This is the rear outer panel of a hospital robot's base. Datum: the robot's middle, heights from the floor; the outer face is flat and 500 mm wide overall.

It covers heights 88 to 343 and turns both corners at R28 to meet the side panels, 27 mm in from the face. Four fixing blocks, 30 wide and 14 high, hold it from inside at x = ±150, heights 113.5 and 331.

Behind it, a battery 190 mm wide slides out at height 106, and fans and fuses reach up to 315. A lid of 250 x 236 mm, centred at 214, closes that access with M4 screws at x = ±113, heights 139 and 289, which go into threaded inserts in four lid blocks behind the panel.

Sensors: range sensors with round-ended 52 x 18 mm noses at x = ±172, height 200, needing a free cone; pairs of 23.4 mm square noses with R8.7 corners, 39 apart, at x = ±172, height 292; transducers in rubber sleeves 16.5 mm across, on the corners at 252 and 276, aimed 30 degrees outward.

A bumper leads it by 13 mm. Wiped daily. 60 a year, and sensor layouts vary.

Sixty large panels a year with changing openings suit vacuum forming: one tool, and a router for the holes. I use ABS with a 3.7 mm wall, painted for wiping. The corners wrap round at R28 and stiffen the flat face.

The range sensors sit in formed hollows, 7 mm deep with sloping sides, so that the wall doesn't stand in their cone. Their slots are 52.4 x 18.4 mm. The floor sensors' noses get 24 mm openings with 0.3 mm of play all round. The transducers' 16 mm holes are drilled square to the corner, 30 degrees outward, and squeeze the sleeves by 0.5 mm.

The hatch is 202 x 218 mm, from height 105 to 323. It passes the battery with 6 mm a side and opens on fans and fuses. The lid laps its sides by 24 mm, where the four 4.5 mm screw holes lie. The lid blocks are bonded behind these holes with their screws in, which place them.

Routed seats 1 mm deep place the fixing blocks for bonding, so no screw of theirs comes through the face.

The model, in build123d:

```python
"""Rear cover. With the hatch through which the battery comes out.
The outer face lies in y = 0, the inside toward +y; x = 0 is the robot's middle, and z is the height from the floor."""

import math
from build123d import *

CLEARANCE = {3: 3.4, 4: 4.5, 5: 5.5, 6: 6.6, 8: 9}
BASE_W, BASE_R, COVER_T = 500, 28, 3.7
COVER_LOW = 88
COVER_TOP = 343
PORT_Z = 292
PORT_PITCH = 39
PORT_SIZE = 24
PORT_R = 9
SLOT_Z, SLOT_W, SLOT_H = 200, 52, 18
DISH_MOUTH, DISH_FLOOR, DISH_DEEP = (42, -19, 36), (30, -12, 13), 7  # half width, lower and upper edge
DISH_BLEND = 10
REAR_SLOT_X = 172
SONAR_D, SONAR_Z, SONAR_PITCH, SONAR_ANGLE = 16, 264, 24, 30
HATCH = (202, 218)
HATCH_Z = 214
HATCH_SCREWS = (113, 75)
BLOCK, BLOCK_R, BLOCK_SEAT, BLOCK_PLAY = (30, 20, 14), 3.2, 1, 0.3  # fixing block, bonded in a routed seat
END_BLOCK_X = 150
BLOCK_LIFT = 2.5
PLATE = (488, 538, 4)
PLATE_Z = 100
FLOOR = PLATE_Z + PLATE[2]
DECK_T = 5
DECK_Z = COVER_TOP - DECK_T
Y = Vector(0, 1, 0)
Z = Vector(0, 0, 1)
CUT, STANDING = Mode.SUBTRACT, (Align.CENTER, Align.CENTER, Align.MIN)


def at(point, way=Z, across=None):
    """A place at a point, with its z along way."""
    return Location(Plane(point, x_dir=across, z_dir=way))


def pair(x, *rest):
    return [(x, *rest), (-x, *rest)]


def four(x, y, *rest):
    return [(x, y, *rest), (-x, y, *rest), (x, -y, *rest), (-x, -y, *rest)]


def about(centres, offsets):
    return [(c[0] + o[0], c[1] + o[1]) for c in centres for o in offsets]


def span(size):
    return -size / 2, size / 2


def block(xs, ys, zs, mode=Mode.ADD):
    """A box between limits."""
    with Locations(tuple(sum(limits) / 2 for limits in (xs, ys, zs))):
        Box(*(abs(b - a) for a, b in (xs, ys, zs)), mode=mode)


def rounds(d, starts, way, length, mode=Mode.ADD):
    with Locations(*[at(p, way) for p in starts]):
        Cylinder(d / 2, length, align=STANDING, mode=mode)


def bores(d, starts, way, depth):
    rounds(d, starts, way, depth, CUT)


def oblong(width, height, r, centres=((0, 0),)):
    """A sketch of rounded oblongs; with r of half the smaller side, of slots."""
    with BuildSketch() as sketch:
        with Locations(*centres):
            if 2 * r < min(width, height):
                RectangleRounded(width, height, r)
            else:
                SlotOverall(max(width, height), min(width, height), rotation=90 * (height > width))
    return sketch.sketch


def upright(y):
    """The plane at y, seen from outside; extrusions go outward, toward -y."""
    return Plane.XZ.offset(-y)


BLOCK_Z = (FLOOR + BLOCK_LIFT + BLOCK[2] / 2, DECK_Z - BLOCK[2] / 2)
HATCH_HOLES = about([(0, HATCH_Z)], four(*HATCH_SCREWS))


def dish(x, wall):
    """The hollow round a range sensor, grown by wall."""
    def rim(edges, y):
        half, low, high = (e + math.copysign(wall * math.tan(math.atan2(DISH_DEEP, abs(m - f)) / 2), e) for e, m, f in zip(edges, DISH_MOUTH, DISH_FLOOR))
        return upright(y + wall) * oblong(2 * half, high - low, 11 + 0.3 * wall, [(x, SLOT_Z + (low + high) / 2)])
    with BuildPart() as hollow:
        loft([rim(DISH_MOUTH, 0), rim(DISH_FLOOR, DISH_DEEP)], ruled=True)
    return hollow.part


def dished(xs, wall):
    """Sinks the dishes into a cover's face and blends their mouths."""
    for x in xs:
        add(dish(x, wall), mode=CUT)
    face = faces().filter_by(Plane.XZ).sort_by(Axis.Y)[0]
    fillet([edge for mouth in face.inner_wires() for edge in mouth.edges()], DISH_BLEND - wall)


def cover_form(dishes, wall=0.0):
    """A cover as a solid, or with wall the room inside it."""
    with BuildPart() as form:
        extrude(Pos(0, 3 * BASE_R, COVER_LOW - 20) * oblong(BASE_W - 2 * wall, 6 * BASE_R - 2 * wall, BASE_R - wall), COVER_TOP - COVER_LOW + 40)
        dished(dishes, wall)
    return form.part


def sonar_places():
    """On the corners of an end cover, between the two transducers, with z outward."""
    a = math.radians(SONAR_ANGLE)
    return [at((s * (BASE_W / 2 - BASE_R + BASE_R * math.sin(a)), BASE_R - BASE_R * math.cos(a), SONAR_Z), (s * math.sin(a), -math.cos(a), 0), Z) for s in (1, -1)]


def slot_openings(xs):
    return oblong(SLOT_W + 0.4, SLOT_H + 0.4, SLOT_H, [(x, SLOT_Z) for x in xs])


def port_openings(xs):
    return oblong(PORT_SIZE, PORT_SIZE, PORT_R, about([(x, PORT_Z) for x in xs], pair(PORT_PITCH / 2, 0)))


def block_seats(x):
    return oblong(BLOCK[0] + BLOCK_PLAY, BLOCK[2] + BLOCK_PLAY, BLOCK_R + BLOCK_PLAY / 2, [point for z in BLOCK_Z for point in pair(x, z)])


def rear_openings():
    return [slot_openings(span(2 * REAR_SLOT_X)), port_openings(span(2 * REAR_SLOT_X)), oblong(*HATCH, 8, [(0, HATCH_Z)])]


dishes = span(2 * REAR_SLOT_X)
openings = rear_openings()
screws = HATCH_HOLES

with BuildPart() as cover:
    add(cover_form(dishes))
    add(cover_form(dishes, COVER_T), mode=CUT)
    block(span(BASE_W + 2), (-1, BASE_R - 1), (COVER_LOW, COVER_TOP), Mode.INTERSECT)
    for sketch in openings:
        extrude(upright(BASE_R) * sketch, BASE_R, mode=CUT)
    extrude(upright(COVER_T) * block_seats(END_BLOCK_X), BLOCK_SEAT, mode=CUT)
    for place in sonar_places():
        bores(SONAR_D, [(place * Pos(up, 0, 1)).position for up in span(SONAR_PITCH)], -Plane(place).z_dir, 10)
    if screws:
        bores(CLEARANCE[4], [(x, 0, z) for x, z in screws], Y, COVER_T)

result = cover.part
```
